The middle of a 55 mm square servo motor body holds the stator and takes its heat and 2.8 N m peak torque to the front flange. From its front end, a steel stator 48.08 mm across sits at 24 to 74 mm, inserted from the rear, clocked by a 2 mm pin on top at 72 mm and potted with resin at both ends; behind it the winding's 230 V terminals, with their wire, reach 23.2 mm from the axis; its front insulator is 46.8 mm across. Spigots with O-rings enter 5 mm at both ends, 45.95 mm in front and 47.95 mm at the rear, 95 mm apart face to face. The O-rings are 1.5 mm thick, in grooves 1.15 mm deep, 1.4 to 3.4 mm from the faces. Seen from the rear, with x to the right and y up, M3 screws enter in front on a 54 mm circle at 30° and every 90°, and at the rear at (±21.3, ±16.4); 2 mm dowels sit in front at radius 28.3, 60°, and at the rear at (22.8, −22.8). Four M5 mounting screws on a 63 mm circle, at 45° and every 90°, with 10 mm washers, need 40 mm of free way behind the front end. 8000 a year, in coolant spray.

The section is the same from end to end, so I extrude it in 6063-T6, which conducts heat well, then saw, bore and mill it. The bore steps from 46 to 47 to 48 mm towards the rear. The last step, 0.5 mm a side, is the shoulder that the stator drops against.

The stator is 0.08 mm larger than its seat. Heating the housing by 160 K opens the bore by about 0.18 mm, so the stator drops in with 0.10 mm to spare and is gripped on cooling. A 49.6 mm recess near the rear keys the resin.

Corner reliefs 41 mm long, with a 7.5 mm radius, let the M5 screws, washers and key in and leave 2.4 mm of wall over the stator. Both ends of the bore have 20 degree lead-ins for the O-rings, which open it by 0.5 mm a side. A ring in its groove stands just over 0.3 mm proud of the bore, and up to 0.4 mm if its cord is thick, so the edge of a 0.3 mm lead-in could cut it and let coolant in. At 20 degrees each lead-in is 1.37 mm long and ends just short of the grooves. The M3 holes are blind, tapped 8 mm deep. The left and right sides carry two shallow grooves each.

CAD program (CadQuery, mm):

```python
"""Stator housing. z = 0 on its front end, z rearward, y up.

END_BORE_AT, STACK_AT, STATOR_PIN_AT and RECESS_AT are counted from the motor's mounting face, FLANGE_T ahead of that end.
"""

import math
import cadquery as cq

FRAME, FRAME_R = 55, 4.5
HALF = FRAME / 2
LEAD = 0.5  # lead-ins of the bore, a side: an O-ring stands up to 0.4 proud of it
PITCH = {2: 0.4, 2.5: 0.45, 3: 0.5}
DOWEL_D = 2
DOWEL_IN = 3.5
FLANGE_T = 9
TIE_PCD = 54
TIE_ANGLE = 30
FRONT_DOWEL_AT = (28.3, 60)  # radius and angle
HOUSING_L = 95
GROOVE_AT, GROOVE_W, GROOVE_FLOOR, GROOVE_DEEP, GROOVE_R = 9, 5.5, 2.7, 2, 0.5
RELIEF_AT, RELIEF_R, RELIEF_L, RELIEF_END_R = 16.5, 7.5, 41, 1  # clear an ISO 4762 M5 mounting screw with its ISO 7089 washer
FRONT_BORE = 46
END_BORE = 47
END_BORE_AT = 20
STATOR_BORE = 48
RECESS_D, RECESS_AT, RECESS_W = 49.6, 87, 9  # keys the potting, and leaves 1.6 of it round the terminals
STATOR_PIN_AT = 81
STATOR_PIN_L = 4
STATOR_PIN_HOLE_D = 1.98
TIE_TAP, TIE_DRILL = 8, 9.5
REAR_SCREW = (21.3, 16.4)
REAR_DOWEL = (22.8, -22.8)
STACK_AT = 33


def slope(degrees):
    return math.tan(math.radians(degrees))


def polar(radius, degrees):
    return radius * math.cos(math.radians(degrees)), radius * math.sin(math.radians(degrees))


def corners(x, y):
    return [(x, y), (-x, y), (-x, -y), (x, -y)]


def core_drill(size):
    return round(size - PITCH[size], 2)


def tapped(size, thread, drilled):
    """A blind tapped hole with the drill's point, from z = 0 down."""
    r = core_drill(size) / 2
    return (
        cq.Workplane("XZ")
        .polyline([(0, 0), (size / 2, 0), (size / 2, -thread), (r, -thread), (r, -drilled), (0, -drilled - r / slope(70))])
        .close()
        .revolve()
    )


TIE_SCREWS = [polar(TIE_PCD / 2, TIE_ANGLE + 90 * k) for k in range(4)]
FRONT_DOWEL = polar(*FRONT_DOWEL_AT)
REAR_SCREWS = corners(*REAR_SCREW)


def housing_extrusion():
    """The extrusion: a square with two grooves each in its left and right sides."""
    side = [(HALF, -HALF)]
    for y in (-GROOVE_AT, GROOVE_AT):
        side += [(HALF, y - GROOVE_W / 2), (HALF - GROOVE_DEEP, y - GROOVE_FLOOR / 2),
                 (HALF - GROOVE_DEEP, y + GROOVE_FLOOR / 2), (HALF, y + GROOVE_W / 2)]
    side.append((HALF, HALF))
    outline = side + [(-x, -y) for x, y in side]
    return (
        cq.Workplane()
        .polyline(outline)
        .close()
        .extrude(HOUSING_L)
        .edges("|Z and (not (<Y or >Y))")
        .fillet(GROOVE_R)
        .edges("|Z and (<Y or >Y)")
        .fillet(FRAME_R)
    )


def housing_bore():
    """Seat of the flange's spigot, room for the front insulator, the stator's shoulder and its seat, with 20 degree lead-ins for the O-rings."""
    front, end, seat, lead = FRONT_BORE / 2, END_BORE / 2, STATOR_BORE / 2, LEAD / slope(20)
    return [(front + LEAD, 0), (front, lead), (front, END_BORE_AT - FLANGE_T), (end, END_BORE_AT - FLANGE_T), (end, STACK_AT - FLANGE_T),
            (seat, STACK_AT - FLANGE_T), (seat, HOUSING_L - lead), (seat + LEAD, HOUSING_L)]


def corner_relief():
    """Room for a mounting screw and its key."""
    return (
        cq.Workplane(origin=(RELIEF_AT, RELIEF_AT, 0))
        .box(HALF, HALF, RELIEF_L, centered=False)
        .edges("|Z")
        .fillet(RELIEF_R)
        .faces(">Z")
        .edges()
        .fillet(RELIEF_END_R)
    )


bore = cq.Workplane("XZ").polyline([(0, 0), *housing_bore(), (0, HOUSING_L)]).close().revolve()
recess = cq.Workplane(origin=(0, 0, RECESS_AT - FLANGE_T)).circle(RECESS_D / 2).extrude(RECESS_W)
housing = housing_extrusion().cut(bore).cut(recess)

relief = corner_relief()
for k in range(4):
    housing = housing.cut(relief.rotate((0, 0, 0), (0, 0, 1), 90 * k))

rear_tap = tapped(3, TIE_TAP, TIE_DRILL)
front_tap = rear_tap.rotate((0, 0, 0), (1, 0, 0), 180)
for x, y in TIE_SCREWS:
    housing = housing.cut(front_tap.translate((x, y, 0)))
for x, y in REAR_SCREWS:
    housing = housing.cut(rear_tap.translate((x, y, HOUSING_L)))

front_dowel = cq.Workplane().moveTo(*FRONT_DOWEL).circle(DOWEL_D / 2).extrude(DOWEL_IN)
rear_dowel = cq.Workplane(origin=(0, 0, HOUSING_L)).moveTo(*REAR_DOWEL).circle(DOWEL_D / 2).extrude(-DOWEL_IN)
stator_pin = (
    cq.Workplane("XZ", origin=(0, HALF, STATOR_PIN_AT - FLANGE_T))
    .circle(STATOR_PIN_HOLE_D / 2)
    .extrude(STATOR_PIN_L)
)
housing = housing.cut(front_dowel).cut(rear_dowel).cut(stator_pin)

result = housing
```
